A toy quadcopter's camera looks out through a recess in its dark nose. This ring fills the gap between lens barrel and recess and makes the lens look finished. Depths are measured from the nose face along the lens axis, in mm.

- Recess: a conical seat, 9.6 across at 0.75 deep, narrowing at 30° to the axis down to a floor 1.7 deep. The floor has a 6.5 hole.
- Barrel: 5.6 across, its front 0.8 deep, with 0.05 play all round in the nose. It must stay free of the ring.
- The ring must not cut into the camera's view.
- Nothing may stand out of the nose face.
- No load but a fingertip; indoor use.
- It goes in after the camera, from the front, and stays for life.
- 300,000 a year.

This is a trim piece with no real load, so looks and price decide: ABS, injection moulded in a silver colour.

The outside is 9.5 mm across and tapers at 30° toward the back. It drops into the recess with 0.05 mm all round, and glue holds it. The taper doesn't centre it, as the floor stops it before the cones touch.

The 6.0 mm bore leaves 0.2 mm round the barrel while both sit central. With the ring 0.05 mm off one way and the barrel 0.05 mm off the other, 0.1 mm is left. A 5.8 mm bore would let them touch there.

The ring is 1.25 mm high. Sitting on the floor at 1.7 mm, its rim ends 0.45 mm behind the nose face, so the nose takes a knock first. The front is dished by 0.3 mm toward the bore, which brings the inner edge almost level with the barrel's front and keeps the ring out of the view.

The taper releases from a plain two-part mould.

CAD program (build123d, mm):

```python
"""Lens ring. Dished toward the lens; its back lies at z = 0."""

import math
from build123d import *

RING_LAND = 0.3
RING_D, RING_BORE, RING_FRONT, RING_DISH, RING_SEAT = 9.5, 6.0, 0.45, 0.3, 1.7
SEAT_FLARE = 30


def tan(degrees):
    return math.tan(math.radians(degrees))


rim, bore, high = RING_D / 2, RING_BORE / 2, RING_SEAT - RING_FRONT
with BuildPart() as ring:
    with BuildSketch(Plane.XZ):
        back = rim - (high - RING_LAND) * tan(SEAT_FLARE)
        Polygon((bore, 0), (back, 0), (rim, high - RING_LAND), (rim, high), (rim - 0.3, high), (bore + 0.02, high - RING_DISH), align=None)
    revolve(axis=Axis.Z)

result = ring.part
```
